This is the square body of a target quadcopter that is shot at with birdshot. It shields boards and battery and carries four rotor arms. Datum: its upright axis, with the lower rim at z = 0.
- Arms seat on four faces, 76.2 mm apart, up to z = 28. Each has two M3 screws, ±7 mm from the face's middle at z = 10.5, reaching 3 mm in.
- Each arm's tongues, with a lead guard between them, sit in the upper rim: 43.6 mm wide, 3 mm thick, down to z = 25.
- A lid rests on the rim at z = 29.
- A 69.4 mm square deck enters from below and is pulled up until its top is at z = 18.1. Four 10 mm tabs at x = ±19 span 72 mm in y.
- A 3 mm hatch closes the lower rim. Its 19 mm wide toe must hook in at the +x face.
- Each rotor pulls 15 N upward, 75 mm from its face.
- Light; 300 a year.

Pellets and arm screws both need a solid wall, and weight rules out steel, so I saw the tube from 76.2 mm square 6061-T6 extrusion with 3.2 mm walls and mill both ends. An arm's pull on each screw is 15 x 75 / 17.5 / 2 = 32 N, which M3 threads tapped straight into the wall carry.

From below I mill four pockets 1.3 mm deep, ending at z = 18.1. Their upper ends are the ledges, and the deck's tabs catch 1.1 mm under them. Each pocket is 17.7 mm wide at the bore, because its 5 mm corner radii must leave an 11 mm flat for the 10 mm tab. The price is a 1.9 mm wall there.

One notch per face, 44 mm wide and 4 mm deep, seats tongues and guard together. On the +x side an ear 34 mm wide runs 6 mm below the rim. A slot 3.3 mm high, cut from outside, takes the hatch's toe and leaves 2.7 mm of metal under it.

CAD program (build123d, mm):

```python
"""Core tube."""

from build123d import *

CORE, CORE_WALL, CORE_R, CORE_H = 76.2, 3.2, 6, 29
PLATE_T = 3
GRIP_T = 1
SPACER_PITCH = 38
RIM_NOTCH_W, RIM_NOTCH_DEPTH = 44, 4  # seat of an arm's tongues and of the wire guard between them
DECK_T = 1.5
LEDGE = 1.3
LEDGE_W = 21
LEDGE_R = 5
POST_SHORT = 0.1
POST_L = 16.5
EAR_W = 34
EAR_H = 6
TOE_PLAY = 0.3
EAR_SLOT_R, EAR_SLOT_AT, EAR_SLOT_RUN = 8, 3.5, 11  # a slotting cutter's radius, its distance from the tube's face, and its travel
ARM_DROP = 1
ARM_SCREWS = [(-7, -17.5), (7, -17.5)]  # y from the face's middle, z from the arm's top, which lies ARM_DROP below the upper rim
POWER_PLUG_DROP = 7
Z_BOTTOM = POWER_PLUG_DROP + GRIP_T
Z_CORE = Z_BOTTOM + PLATE_T
Z_DECK = Z_CORE + POST_SHORT + POST_L
Z_LEDGE = Z_DECK + DECK_T
CORE_INSIDE = CORE - 2 * CORE_WALL
FROM_X = (Align.MIN, Align.CENTER)

with BuildPart() as tube:
    with BuildSketch() as section:
        RectangleRounded(CORE, CORE, CORE_R)
        RectangleRounded(CORE_INSIDE, CORE_INSIDE, CORE_R - CORE_WALL, mode=Mode.SUBTRACT)
    extrude(amount=CORE_H)
    with BuildSketch():
        add(section.sketch)
        Rectangle(CORE, EAR_W, align=FROM_X, mode=Mode.INTERSECT)
    extrude(amount=-EAR_H)
    with BuildSketch():
        with Locations((CORE / 2 + EAR_SLOT_AT, 0)):
            SlotCenterToCenter(EAR_SLOT_RUN, 2 * EAR_SLOT_R, rotation=90)
    extrude(amount=-PLATE_T - TOE_PLAY, mode=Mode.SUBTRACT)
    with BuildSketch():
        with GridLocations(SPACER_PITCH, 0, 2, 1):
            RectangleRounded(LEDGE_W, CORE_INSIDE + 2 * LEDGE, LEDGE_R)
    extrude(amount=Z_LEDGE - Z_CORE, mode=Mode.SUBTRACT)
    with BuildSketch(Plane.XY.offset(CORE_H)):
        with PolarLocations(CORE / 2, 4):
            Rectangle(4 * CORE_WALL, RIM_NOTCH_W)
    extrude(amount=-RIM_NOTCH_DEPTH, mode=Mode.SUBTRACT)
    for wall in (Plane.YZ, Plane.XZ):
        with BuildSketch(wall):
            with Locations([(y, CORE_H - ARM_DROP + z) for y, z in ARM_SCREWS]):
                Circle(3 / 2)
        extrude(amount=CORE, both=True, mode=Mode.SUBTRACT)

result = tube.part
```
